Line and neutral of a C14 plug end each need one flat pin, so 200,000 a year. It brings 10 A from the outlet to a spring contact inside the adapter.

Take the floor of the plug recess as datum.
- Outward, the standard asks for a 2 × 4 mm section and a tip 12 mm out. The tip must enter the outlet's contacts without scraping them.
- Inward, an insulating carrier has a 1.94 × 3.94 mm slot from 0 to 4.95 mm.
- The contact's back wall stands 10.4 mm in. From there its tail turns outward, with a 0.8 mm inside radius, and lies flat along one of the pin's 2 mm wide edges, to 5 mm from the floor.

Insertion pushes it inward with up to 60 N. Operators load it by hand, so it shouldn't matter which way up it goes. Our dies blank and bend; they can't coin.

A plain bar is enough: brass C260, blanked from 2 mm strip, tumbled and nickel plated. It is 22.4 mm long, from the contact's back wall to the tip, so that a push inward bears on that wall. The current density is only 10 / (2 × 4) = 1.25 A/mm².

The tip needs a lead-in on all four sides. The die cuts the narrow edges, which taper by 0.5 mm each over the last 1.5 mm. It can't shape the broad faces, so tumbling rounds their edges to 0.4 mm.

At the inner end both corners have a 1 mm chamfer, to make room for the bend of the contact's tail. The bend's inside radius is 0.8 mm: with a chamfer of 0.6 mm, a pin that lies flat on the tail would stop 0.2 mm short of the back wall, and its weld would take the push instead. A chamfer of 0.8 mm would only just reach the wall; 1 mm leaves 0.2 mm for a bend that comes out wider. As the outline is symmetric, the operator can lay the pin either way up for welding. The carrier's slot is 0.06 mm smaller each way and holds the pin by a light press.

The model, in OpenSCAD:

```openscad
// Power pin. y runs outward from the adapter's socket face; the floor of the plug recess lies at y = 33.

$fn = 96;

pin_t = 2;
pin_w = 4;
pin_out = 12;
floor_y = 33;
base_y = 22.6;
tip_l = 1.5;  // lead-in of the edges, cut in the die
tip_taper = 0.5;
tip_r = 0.4;  // lead-in of the faces: rounded in the barrel, as the die does not coin
butt_chamfer = 1;  // clears the bend of the contact's tail, of 0.8 inside radius
power_tip_y = floor_y + pin_out;
eps = 0.01;

// (y, z) round a pin, which is the same either way up.
// The taper runs on past the tip, where pin_section ends the pin.
function pin_outline(tip_y) =
    let (
        half = pin_w / 2,
        edge = [
            [base_y, half - butt_chamfer],
            [base_y + butt_chamfer, half],
            [tip_y - tip_l, half],
            [tip_y + tip_l, half - 2 * tip_taper]
        ]
    )
    concat(
        [for (p = edge) [p[0], -p[1]]],
        [for (i = [len(edge) - 1 : -1 : 0]) edge[i]]
    );

// (x, y) across the thickness, with the tip rounded.
module pin_section(tip_y) {
    hull() {
        translate([-pin_t / 2, base_y - 2 * eps])
            square([pin_t, eps]);
        for (side = [-1, 1])
            translate([side * (pin_t / 2 - tip_r), tip_y - tip_r])
                circle(r = tip_r);
    }
}

module pin(tip_y) {
    intersection() {
        rotate([90, 0, 90])
            linear_extrude(height = pin_t + 2 * eps, center = true)
                polygon(pin_outline(tip_y));
        linear_extrude(height = pin_w + 2 * eps, center = true)
            pin_section(tip_y);
    }
}

module power_pin() {
    pin(power_tip_y);
}

power_pin();
```
